Wires pass through the middle of a robot's wrist joint, inside a motor shaft that spins at 6,000 rpm. Design the lining that turns with the slow output and keeps them apart.

z = 0 is the output flange's rear face:
- flange bore Ø7 H7, open at 0, with a ledge at −9.3
- gear cup, bore Ø7, from 0.2 to 2.2, to be centred by this part
- a seal lip for Ø7 runs on it between 10.4 and 12.4
- spinning shaft, bore Ø7.6, from 12.9 to 55.1; a polymer bush in it, bore 7.11, from 42.4 to 48.4
- encoder ring, bore Ø7, from 59.9 to 62.9, held by an M1.6 cone-point screw at 61.4; it must return to the same angle after service
- a fixed rubber grommet begins at 63.6

Inside lies a plastic liner of Ø5.9 or, in one joint of three, a Ø5.5 slip ring driven through a Ø6.2 rubber sleeve. There is grease at the flange end. 5 to 40 °C, 6,000 a year.

The liner and the shaft leave a wall of about half a millimetre, so I take drawn stainless tube with a 6 mm bore, a little over Ø7 outside, and finish it to a 0.5 mm wall. It is sawn to length, its ends are turned and its outside is ground, because a seal lip runs on it and two parts are centred by it.

One end is a press seat of Ø7.032, 8.9 mm long. Even in the largest H7 bore, 7.015, it stays 0.017 mm tight, so it needs no fastener. The ledge sets its depth. The rest is Ø6.99: cup and encoder ring slide on with 0.01 mm of play, and 0.3 mm of air remains to the spinning shaft.

The tube is 72.2 mm long and ends flush with the encoder ring, 0.7 mm short of the grommet. A slot of 1 × 1.4 mm takes the screw's point, so the ring finds its angle again. The rear mouth is rounded for the wires.

The part in CadQuery (millimetres):

```python
"""Small cable tube. It is drawn in the joint's own frame: the output flange's rear face, the brief's z = 0, lies at z = -25.5 here."""

import cadquery as cq

LEAD = 0.4  # lead-in chamfer
WEB = 5
SHIM_T = 0.2  # friction shim between flexspline and output flange
STAR_T = 1.2
FRICTION_T = 0.6
CLUTCH_NUT_T = 1.6
CLUTCH_SET = 0.3
RING_T, OUTPUT_RING_T, READER_H = 2.2, 3, 1.3  # the motor's and the output's code rings; reader chip with its air gap
SET_SCREW_Z = 1.5
INDEX_W = 1
INDEX_L = 1.4
BOARD_T = 1.6
TUBE_PLAY, TUBE_LEDGE = 0.01, 1.5  # the ground cable tube: tight in the flange, a close pilot for flexspline and code ring

front = 42  # barrel's front face
gear_l = 22.2
boss_t, tube, cup_screw_l, clamp_t = 2, 7, 16, 3  # cup: boss thickness, bore, screw length, clamp ring's thickness
roller_w, ring_t = 10, 3.5  # roller: width, ring thickness
stack, winding, under = 8, 3.6, 1  # motor: stack, end winding, room under its winding
floor = 2.5
tube_wall = 0.5
nested, spring_t, spring_h = 1, 0.2, 0.8  # the brake's nested wave springs: number, sheet, fitted height

nut_t = ring_t - 0.5
tube_press = 0.025 + 0.001 * tube  # interference of the cable tube in the output flange
tube_bore = tube - 2 * tube_wall

z_roller = -front + ring_t
z_nut = z_roller + roller_w
z_hub = z_nut + nut_t
z_cup = z_hub + SHIM_T
z_web = z_cup + gear_l
z_stack = z_web + WEB + under + winding
z_seat = z_stack + stack + winding + 2
z_floor = z_seat + floor
z_brake = z_floor + 0.3
z_spring = z_brake + 2 * FRICTION_T + STAR_T
z_clutch = z_spring + spring_h + (nested - 1) * spring_t
z_code = z_clutch + CLUTCH_NUT_T + CLUTCH_SET
z_board = z_code + RING_T + READER_H
z_parts = z_board + BOARD_T
z_heads = z_cup + boss_t + clamp_t - cup_screw_l
z_tube, z_tube_end = z_heads + TUBE_LEDGE, z_parts + READER_H + OUTPUT_RING_T

seat, pilot, edge = (tube + tube_press) / 2, (tube - TUBE_PLAY) / 2, tube_wall / 4

index_slot = (
    cq.Workplane("YZ", origin=(tube / 2, 0, z_parts + READER_H + SET_SCREW_Z))
    .slot2D(INDEX_L, INDEX_W, 90)
    .extrude(-2 * tube_wall)
)

part = (
    cq.Workplane("XY", origin=(0, 0, z_tube))
    .circle(seat)
    .circle(tube_bore / 2)
    .extrude(z_hub - LEAD - z_tube)
    .union(
        cq.Workplane("XY", origin=(0, 0, z_tube))
        .circle(pilot)
        .circle(tube_bore / 2)
        .extrude(z_tube_end - z_tube)
    )
)
part = part.faces("<Z").edges().chamfer(edge)
part = part.faces(">Z").edges(cq.selectors.RadiusNthSelector(-1)).chamfer(edge)
# The rear end of the bore, eased for the wires.
part = part.faces(">Z").edges(cq.selectors.RadiusNthSelector(0)).fillet(tube_wall / 2)

result = part.cut(index_slot)
```
